In a strain wave gear with a ratio of 101, this rigid inner-toothed ring drives the output with up to 194 N m. It meshes with a fixed flexible gear of 200 teeth, module 0.3, pressure angle 20 degrees, profile shift 3 and tip diameter 62.4 mm, which a cam pushes out by 0.3 mm at two opposite places; that gear's teeth start 1 mm behind this ring's front face and are 10 mm long. The ring is clamped between a flange in front, with an 84 mm seat 2 mm deep, and a bearing ring 8.5 mm behind, with a 67 mm bore, held within 0.005 mm either way, that must centre it closely; sixteen M4 screws (from 11.25°), four M3 screws (from 0°) and two 3 mm dowels (from 45°) pass through on a 77 mm circle. The shop cuts 1,000 a year and pays for no dies.

A ratio of 101 with 200 fixed teeth needs 202 here. Ductile iron, bought as continuously cast tube, needs no die and broaches well. Pilot, face and bore are turned in one chucking, then the holes are drilled and the teeth broached.

The tip diameter is 62.1 mm. At the lobes the flexible gear reaches 63.0 mm, so the teeth engage by 0.45 mm. A quarter turn away it shrinks to 61.8 mm and passes with 0.15 mm of clearance. The flanks are eased by 0.1 mm over the last 0.2 mm to the tip, so that loaded teeth slide in.

A rear pilot of 66.99 mm, 2.5 mm long, centres the ring with 0.01 mm of play. It too is held within 0.005 mm either way and gauged, so the play stays between 0 and 0.02 mm. The outside, 83.92 mm, is looser in the flange, so it can't fight the pilot. Between tooth roots and M4 holes 4.7 mm of iron remain.

The model, in build123d:

```python
"""Circular spline."""

import math
from build123d import *

OUTPUT_ANGLE = 145
EDGE, LEAD = 0.3, 0.5  # edge break, lead-in chamfer
WIDE_PILOT_PLAY = 0.08
GEAR_PLAY = 0.01
CLEAR = {2.5: 2.9, 3: 3.4, 4: 4.5}  # ISO 273 medium
DOWEL_D = 3
DOWEL_PLAY = 0.1
X_SPLINE = 6
X_INNER = 14.5
LOAD_PCD = 77
LOAD_HOLES = 16
FLANGE_SCREWS = 4
OUTPUT_DOWEL_ANGLE = 45
OUTPUT_SEAL = (84, 95, 5)
INNER_D = OUTPUT_SEAL[0]
INNER_BORE = 67
MODULE, FLEX_TEETH, SPLINE_TEETH, PRESSURE_ANGLE, SHIFT = 0.3, 200, 202, 20, 3
WAVE = MODULE * (SPLINE_TEETH - FLEX_TEETH) / 2  # radial deflection at the cam's lobes
MESH_DEPTH = 0.45  # radial engagement at the lobes
FLEX_TIP_D = MODULE * (FLEX_TEETH + 2 * SHIFT + 2)
SPLINE_ROOT_D = MODULE * (SPLINE_TEETH + 2 * SHIFT + 2.5)
SPLINE_TIP_D = FLEX_TIP_D + 2 * (WAVE - MESH_DEPTH)
TIP_RELIEF, TIP_RELIEF_H = 0.1, 0.2  # the circular spline's flanks are eased toward their tips, so that entering teeth slide in under load
SPLINE_RELIEF_D = SPLINE_TIP_D + 2 * TIP_RELIEF_H
SPLINE_W, SPLINE_PILOT_L = X_INNER - X_SPLINE, 2.5


def polar(d, angle):
    return d / 2 * math.cos(math.radians(angle)), d / 2 * math.sin(math.radians(angle))


def spaced(count, start=0):
    return [start + 360 * k / count for k in range(count)]


def bolt_circle(d, count, start=0):
    return [polar(d, angle) for angle in spaced(count, start)]


LOAD_AT = bolt_circle(LOAD_PCD, LOAD_HOLES, 180 / LOAD_HOLES)
FLANGE_SCREW_AT = bolt_circle(LOAD_PCD, FLANGE_SCREWS)
OUTPUT_DOWEL_AT = bolt_circle(LOAD_PCD, 2, OUTPUT_DOWEL_ANGLE)


def turned(outside, inside):
    """The section with all four values at each corner, measured from its own front face."""
    front = outside[0][1]
    return tuple([(d, x - front, *(*edge, 0, 0)[:2]) for d, x, *edge in side] for side in (outside, inside))


SPLINE = turned(
    [(INNER_D - WIDE_PILOT_PLAY, X_SPLINE, EDGE), (INNER_D - WIDE_PILOT_PLAY, X_INNER, EDGE),
     (INNER_BORE - GEAR_PLAY, X_INNER), (INNER_BORE - GEAR_PLAY, X_INNER + SPLINE_PILOT_L, EDGE)],
    [(SPLINE_TIP_D, X_SPLINE), (SPLINE_TIP_D, X_INNER + SPLINE_PILOT_L, LEAD)])


def half_section(outside, inside):
    """The sketch that a turned piece is revolved from."""
    corners = outside + inside[::-1]
    with BuildSketch(Plane.XZ) as sketch:
        Polygon(*[(d / 2, z) for d, z, _, _ in corners], align=None)
        for d, z, bevel, radius in corners:
            if bevel or radius:
                corner = sketch.vertices().sort_by_distance((d / 2, z, 0))[0]
                chamfer(corner, bevel) if bevel else fillet(corner, radius)
    return sketch.sketch


def holes(places, d, start, end):
    """Axial holes from one z to another."""
    with Locations(*[(x, y, (start + end) / 2) for x, y in places]):
        Cylinder(d / 2, abs(end - start), mode=Mode.SUBTRACT)


def slip_holes(places, d, face, depth):
    """Holes that pass over dowels with play; in this ring they go right through."""
    holes(places, d + DOWEL_PLAY, face, face + depth)


def gear_outline(teeth, inner_d, outer_d, start=0, relief_d=0):
    """Corners of the involute teeth of an outer gear, or of the gaps of an inner one; these flare inside relief_d."""
    alpha = math.radians(PRESSURE_ANGLE)

    def half_angle(d):
        slope = math.acos(MODULE * teeth * math.cos(alpha) / d)
        at_pitch = (math.pi / 2 + 2 * SHIFT * math.tan(alpha)) / teeth
        flare = TIP_RELIEF / TIP_RELIEF_H * max(relief_d - d, 0) / d
        return math.degrees(at_pitch + math.tan(alpha) - alpha - math.tan(slope) + slope + flare)

    levels = [d for d in (inner_d, relief_d, outer_d) if d]
    flanks = [(d, side) for side in (-1, 1) for d in levels[::-side]]  # chords, within 0.01 of the involute
    return [polar(d, angle + side * half_angle(d)) for angle in spaced(teeth, start) for d, side in flanks]


with BuildPart() as spline:
    revolve(half_section(*SPLINE), Axis.Z)
    holes(LOAD_AT, CLEAR[4], 0, SPLINE_W)
    holes(FLANGE_SCREW_AT, CLEAR[3], 0, SPLINE_W)
    slip_holes(OUTPUT_DOWEL_AT, DOWEL_D, 0, SPLINE_W)
    with BuildSketch():
        Polygon(*gear_outline(SPLINE_TEETH, SPLINE_TIP_D - MODULE / 3, SPLINE_ROOT_D, -OUTPUT_ANGLE, SPLINE_RELIEF_D), align=None)
    extrude(amount=SPLINE_W + SPLINE_PILOT_L, mode=Mode.SUBTRACT)

result = spline.part
```
